- Leads four wires through a turning robot joint, and shows the output's angle to an encoder.
- Datum: the front end, z = 0, on the joint's axis.
- Front hub: 9.96 mm bore, z = 0 to 6.5. It alone drives the part.
- Grease seal for a 10 mm shaft, z = 8.5 to 11.5. It spins round the part at 3,030 rpm.
- Hollow motor shaft, 11 mm bore, z = 12 to 79.
- Tail bearing, 10 mm bore, z = 81.3 to 85.3.
- Encoder ring, 10 mm bore, held by an M2 set screw at z = 88.1.
- Circuit board: its top lies at z = 98.1, and the wires leave above it. A plastic bush must snap on there.
- A small plug needs 7.5 mm of clear way.
- Humid surroundings. Yearly need: 900.

Seal, bearing and encoder all want a 10 mm shaft, and the plug wants 7.5 mm inside. A tube of 10 x 1 mm gives both, with an 8 mm bore and 0.5 mm of air to the motor shaft.

The seal's lip rubs at π × 0.010 × 50.5 = 1.6 m/s, so the track must be hard and smooth. I use drawn 420 stainless, hardened and ground over its whole length to h5, which also resists damp. The front is pressed into the hub with 0.04 mm of grip.

The tube is 99.1 mm long and ends 1 mm above the board. Near that end a groove of 9.3 mm diameter takes the bush's bead and leaves 0.65 mm of wall. A flat 0.3 mm deep, z = 86.6 to 89.6, gives the set screw a seat, so its burr can't jam the encoder ring. Chamfers of 0.3 mm lead the ends into hub, seal and bearing.

The part in build123d (millimetres):

```python
"""Small wire tube. Its front end, the brief's z = 0, lies at z = -57.5 here."""

import math
from build123d import *

COUPLING_FIT = 0.1          # off a flange or spigot that is set in its recess by hand
JOURNAL_GRIP = 0.006
RIM_SLANT = 15
GASKET_FITTED = 1.3
CAP_BOSS = 8
FLANGE_PROUD = 1.5          # of the output flange over its neighbour's rim
TUBE_SEAL_W = 3
HUB_LIP, TUBE_FLAT = 1, 0.3             # the wire tube is pressed into its hub against a lip; the encoder's screw stands on a flat
TAIL_LIP = 0.8              # of the carrier, under the wire tube's bearing
BRAKE_WAVES = 4             # wave washers nested in each brake
SHIM = 0.5
STAR_T = 2
BRAKE_ROOM = 8              # from the star to the carrier
PIN_GAP = 0.5
PIN_FLOOR = 0.8
PIN_INSET = 1               # the pin stands further in than the solenoid, whose rod must pass the star's tips
HUB_SCREW_Z = 1.6
CARRIER_T = 4
READER_PITCH = 14
READER_W = 7
BOARD_T = 1.6
BUSH_BEAD = 0.3
BUSH_GROOVE = (1.1, 2.5)
STANDOFF_ANGLES = (60, 180, 300)
POST_ANGLES = (90, 210, 330)
CARRIER_ANGLES = (30, 150, 270)
MOTOR_ANGLE = 120
BRAKE_ANGLE = 180
SENSOR_ANGLE = 240


def ring_of(d, angles):
    return [(d / 2 * math.cos(math.radians(a)), d / 2 * math.sin(math.radians(a))) for a in angles]


def evenly(count, start=0):
    return [start + 360 * k / count for k in range(count)]


class Module:
    """One size of joint. z runs from the output to the cap, z = 0 on the port's axis; the port looks along +x."""

    def __init__(self, **sizes):
        self.__dict__.update(sizes)
        self.body_r, self.nose_r = self.body_d / 2, self.nose_d / 2
        self.port_face = self.port - self.recess
        self.flange_face, self.flange_back = -self.seam - self.recess, -self.seam + FLANGE_PROUD
        self.flange_d, self.journal_d = self.pilot_d - COUPLING_FIT, self.bearing[0] + JOURNAL_GRIP
        self.land_d = self.nose_d - 3
        self.coupling_angles = [a for a in evenly(self.divisions) if a % 180]
        self.coupling = ring_of(self.coupling_pcd, self.coupling_angles)
        self.gear_spots = ring_of(self.gear_pcd, evenly(self.gear_screws, 180 / self.gear_screws))
        self.output_spots = ring_of(self.output_pcd, self.output_angles)
        self.hub_spots = ring_of(self.hub_pcd, evenly(6))
        self.inner_z = self.spline_z + self.spline_w            # the crossed roller bearing's rings
        self.outer_z = self.inner_z + 1
        self.hat_z = self.outer_z + self.roller_w               # the flexspline's brim
        self.front_z = self.hat_z + self.brim
        self.cup_z = self.front_z + self.plate
        self.ledge_z = self.cup_z + self.plate
        self.gear_head_z = self.outer_z - self.ring_t
        self.cam_z = self.spline_z + 1                          # the wave generator's face
        self.nose_end = self.cam_z + TUBE_SEAL_W + 0.5          # of the rotor shaft
        self.thread_end = self.nose_end + self.nose_thread[2]
        self.relief_end = self.thread_end + self.nose_thread[1] + 0.5
        self.nut_z = self.relief_end - 0.5                      # where the nut bears on the wave generator
        self.tube_seal_d = self.nose_thread[0] + 1
        self.front_bearing_z = self.cup_z - 0.5 - self.bearing[2]
        self.seal_z = self.hub_end + 1
        self.stack_end = self.stack_z + self.stack
        self.cavity_z = self.stack_end + self.winding + 1.5
        self.rear_bearing_z = self.cavity_z + 1
        self.carrier_top = self.cap_top - CAP_BOSS - self.standoff
        self.carrier_z = self.carrier_top - CARRIER_T
        self.star_top = self.carrier_z - BRAKE_ROOM
        self.star_z = self.star_top - STAR_T
        self.wave_z = self.star_z - SHIM - self.brake_wave[3] - (BRAKE_WAVES - 1) * self.brake_wave[2]
        self.shim_z = (self.wave_z - SHIM, self.star_z - SHIM, self.star_top)
        self.clip_z = (self.shim_z[0] - self.clip_t, self.star_top + SHIM)
        self.cup_top = self.rear_bearing_z + self.bearing[2] + self.preload[3] + 1.8
        self.pin_floor = self.cup_top - self.pin_hole
        self.pin_len = self.star_z - PIN_GAP - self.pin_floor - PIN_FLOOR
        self.tail_end = self.carrier_z - 1.5
        self.disc_z = self.tail_end - 3.8
        self.tail_bearing_z = self.carrier_z + TAIL_LIP
        self.ring_z = self.carrier_top + 2                      # the output encoder's hub
        self.board_z = self.carrier_top + self.post
        self.tube_z = (self.flange_face + HUB_LIP, self.board_z + BOARD_T + 1)
        self.mouth_z = self.flange_face - BUSH_GROOVE[1]        # of the tube's hub
        self.standoff_spots = ring_of(self.standoff_pcd, STANDOFF_ANGLES)
        self.post_spots = ring_of(self.post_pcd, POST_ANGLES) + ring_of(self.standoff_pcd, self.terminal_posts)
        self.carrier_spots = ring_of(self.carrier_pcd, CARRIER_ANGLES)
        self.solenoid_spot, self.pin_spot = (ring_of(2 * r, [BRAKE_ANGLE])[0] for r in (self.solenoid_r, self.solenoid_r - PIN_INSET))
        self.rotor_reader = Rot(0, 0, MOTOR_ANGLE) * Pos(self.rotor_reader_r, 0, self.carrier_top)
        self.output_reader = Rot(0, 0, SENSOR_ANGLE) * Pos(self.ring_d / 2 + 0.5 + READER_W / 2, 0, self.carrier_top)
        self.reader_spots = [tuple((at * Pos(0, s * READER_PITCH / 2, 0)).position)[:2] for at in (self.rotor_reader, self.output_reader) for s in (-1, 1)]
        self.rim = Plane((0, 0, self.rim_z), x_dir=(math.cos(math.radians(RIM_SLANT)), 0, math.sin(math.radians(RIM_SLANT))), z_dir=(-math.sin(math.radians(RIM_SLANT)), 0, math.cos(math.radians(RIM_SLANT))))
        self.cap_rim = self.rim.offset(GASKET_FITTED)
        self.port_plane = Plane((self.port, 0, 0), x_dir=(0, 0, -1), z_dir=(1, 0, 0))     # x toward the locating screw


SMALL = Module(
    name="Small", body_d=76.6, nose_d=75, nose_z=-43.5, seam=53.5, port=49, cap_top=60, rim_z=33, arch_z=-23, blend=6, cap_wall=2.4, cap_edge=4,
    recess=5, pilot_d=71, screw=3, divisions=12, coupling_pcd=62, keyhole_d=6.8, twist=11, coupling_len=12, nose_ring_z=-47.3,
    rib=2.6, eye_d=21, ring_rib_d=49, boss_w=7, pocket=14, window_w=11, window=23, output_pcd=44, output_angles=[a + b for a in evenly(4, 45) for b in (-15, 15)],
    hub_d=24, hub_t=2, hub_spigot=14, hub_pcd=18.5, hub_screw=2, hub_len=6, tube_d=10, tube_wall=1, tube_grip=0.04,
    carrier_d=65, skirt_od=61, skirt_id=46, carrier_pcd=51.4, standoff=25, standoff_pcd=57.6, post=12, post_pcd=51, terminal_posts=[], board_d=64, way_r=25, tie_spots=[],
    # gear, motor and brake
    cavity_d=69, ledge_d=58, ledge=9, gear="14, 100 to 1, high torque, 10 N m, peak 34 N m", ratio=101, pitch_d=35.6, spline_d=50, spline_w=6, spline_seat=1.5, spline_z=-50, brim=2.5,
    roller_d=70, roller_w=14, race_d=55, gear_pcd=64, gear_screws=8, gear_len=35, ring_t=2.5, plate=3, output_len=16, output_sink=3.5, skirt_d=54, o_ring=37,
    shaft_bore=11, shaft_end_d=14, bearing=(15, 24, 5), bearing_name="6802", shoulder_d=17.6, seal_d=26, boss_d=31, cam_hub_d=24, hub_end=-38.5, nose_thread=(14, 0.5, 2.5), nut_d=20,
    tail_bearing=(10, 15, 4), tail_bearing_name="6700",
    motor="50 x 14, bore 26, 0.42 N m, peak 1.2 N m, 3800 rpm at 48 V", stator_d=50, stack=14, stack_z=-18.5, winding=4, gap_d=35, rotor_bore=26, stator_rim=1.6, cup_d=57.4,
    preload=(19.8, 23.6, 0.3, 1.2), brake_wave=(15.2, 21, 0.2, 0.5), brake_spring="free height 1.6, 25 N", clip_t=1, groove_d=14.3, clip_lug=3.6, clip_back=2.2, shim_d=21,
    star_d=34, star_root=22, solenoid_r=18.8, pin_hole=7.5, disc_d=30, rotor_reader_r=12.5, ring_d=22,
    rated=10, peak=34, speed=180)


def level(z, way=1):
    """A face at height z that looks up (1) or down (-1), with x as the piece's; y is too if it looks up, and reversed if down."""
    return Plane((0, 0, z), x_dir=(1, 0, 0), z_dir=(0, 0, way))


def broken(corners):
    """An outline whose corners may carry a third number, their chamfer."""
    points = []
    for before, here, after in zip(corners[-1:] + corners[:-1], corners, corners[1:] + corners[:1]):
        if len(here) == 2:
            points.append(here)
        else:
            for other in (before, after):
                share = here[2] / math.dist(here[:2], other[:2])
                points.append((here[0] + (other[0] - here[0]) * share, here[1] + (other[1] - here[1]) * share))
    return points


def turned(profile, mode=Mode.ADD):
    """Revolves a profile of (radius, z) about the z axis."""
    with BuildSketch(Plane.XZ) as half:
        with BuildLine():
            Polyline(*broken(profile), close=True)
        make_face()
    revolve(half.sketch, Axis.Z, mode=mode)


def sleeve(bore, d, z0, z1, edge=0):
    corners = [(bore / 2, z0), (d / 2, z0), (d / 2, z1), (bore / 2, z1)]
    return [(*c, edge) if edge and c[0] else c for c in corners]


def notch(angle, floor, width, corner, z0, z1):
    """A notch in a rim, from radius floor outward."""
    with BuildSketch(level(z0).rotated((0, 0, angle))) as shape:
        with Locations((floor + 30, 0)):
            RectangleRounded(60, width, corner)
    extrude(shape.sketch, z1 - z0, mode=Mode.SUBTRACT)


def bush_groove(m, end, way):
    """Its floor's diameter and its flanks, behind an end from which the metal runs toward way."""
    return m.tube_d - 2 * BUSH_BEAD - 0.1, *sorted(end + way * z for z in BUSH_GROOVE)


def wire_tube_profile(m, stock=0):
    (front, back), r, bore = m.tube_z, m.tube_d / 2 + stock, m.tube_d / 2 - m.tube_wall
    return [(bore, front), (r, front, 0.3 + stock), (r, back, 0.3 + stock), (bore, back)]       # the chamfers lead it into hub, seal and bearing


def tube_flat(m):
    return m.ring_z + HUB_SCREW_Z - 1.5, m.ring_z + HUB_SCREW_Z + 1.5


m = SMALL

floor, z0, z1 = bush_groove(m, m.tube_z[1], -1)
with BuildPart() as tube:
    turned(wire_tube_profile(m))
    turned(sleeve(floor, m.tube_d + 1, z0, z1), Mode.SUBTRACT)
    notch(0, m.tube_d / 2 - TUBE_FLAT, 20, 1, *tube_flat(m))

result = tube.part
```
